This is one of the two lengthwise members of a teaching robot's frame. It stands between two crossbeams whose facing sides are 250 mm apart and 20 mm high, and it should finish flush with them. The second rail runs parallel, 20 mm away.

At each end a corner bracket lies against the outer side. It has a locating tab 5.8 wide and 1.2 deep at mid-height, and an M5 nut 18 mm from the end, also at mid-height. The nut is 9.5 wide and reaches 5.3 mm below the surface; the end of its screw reaches 5.5 mm. Users fix decks and batteries at any point along the top with drop-in nuts that need 11.5 mm to turn.

The rail's share of the payload is 49 N, taken at mid-span with the axles 290 mm apart. Dry indoor use. We need 6,000 a year.

Fixing at any point along the top rules out a drilled bar or tube, so I use 20 x 20 T-slot profile in 6063-T6. It is sawn to 250 mm, deburred and anodised black, with no other machining.

All four sides have the same slot, so the rail can't be fitted the wrong way round. The mouth is 6.2 wide, which gives the bracket's 5.8 tab 0.2 a side. Inside, the slot is 11.5 wide for the drop-in nuts and 6.1 deep, so the clamped nut at 5.3 clears the floor, and the screw's end at 5.5 clears it by 0.6.

The lips are 1.8 thick and do most of the work in bending. By themselves they give about 390 mm³. The load makes 49 × 290 / 4 = 3.6 N m, or 9 MPa, so this load doesn't call for a taller section.

The part in build123d (millimetres):

```python
"""Rail."""

from math import sqrt
from build123d import *

CELL = 20
RAIL_LENGTH = 250
SLOT_WIDTH, SLOT_DEPTH, SLOT_ROOM = 6.2, 6.1, 11.5  # a slot-6 drop-in nut turns under the lips
UNDER_SLOT_ROOM = 10  # only for the lower slots of a profile two cells wide; this rail has one cell
LIP, LIP_CHAMFER, WEB = 1.8, 0.4, 1.5
PROFILE_CORNER, CORE_HOLE, CORE_SQUARE = 1.5, 5, 7.8


def slot_outline(inside):
    """One T-slot, so wide inside, opening toward +y from a cell about the origin."""
    face, mouth, room = CELL / 2, SLOT_WIDTH / 2, inside / 2
    web = WEB / sqrt(2)
    half = [(mouth + LIP_CHAMFER, face), (mouth, face - LIP_CHAMFER), (mouth, face - LIP), (room, face - LIP),
            (room, room + web), (face - SLOT_DEPTH - web, face - SLOT_DEPTH)]
    return half[::-1] + [(-x, y) for x, y in half]


def profile_section(cells):
    """The section of a profile one or two cells wide."""
    middles = [(cell - (cells - 1) / 2) * CELL for cell in range(cells)]
    slots = [Location((x, 0)) for x in middles] + [Location((middles[0], 0), 90), Location((middles[-1], 0), -90)]
    with BuildSketch() as section:
        RectangleRounded(cells * CELL, CELL, PROFILE_CORNER)
        with Locations(*slots):
            Polygon(*slot_outline(SLOT_ROOM), align=None, mode=Mode.SUBTRACT)
        with Locations(*[(x, 0) for x in middles]):
            Polygon(*slot_outline(UNDER_SLOT_ROOM if cells == 2 else SLOT_ROOM), rotation=180, align=None, mode=Mode.SUBTRACT)
            Circle(CORE_HOLE / 2, mode=Mode.SUBTRACT)
        if cells == 2:
            web = WEB / sqrt(2)
            waist, neck = (CELL - CORE_SQUARE) / 2, (CELL - SLOT_ROOM) / 2 - WEB
            quarter = [(waist, CORE_SQUARE / 2 - web), (neck, CELL / 2 - neck - web), (neck, CELL / 2 - LIP)]
            half = quarter + [(-x, y) for x, y in quarter[::-1]]
            Polygon(*half, *[(-x, -y) for x, y in half], align=None, mode=Mode.SUBTRACT)
    return section.sketch


with BuildPart() as rail:
    extrude(Plane.XZ * profile_section(1), RAIL_LENGTH / 2, both=True)

result = rail.part
```
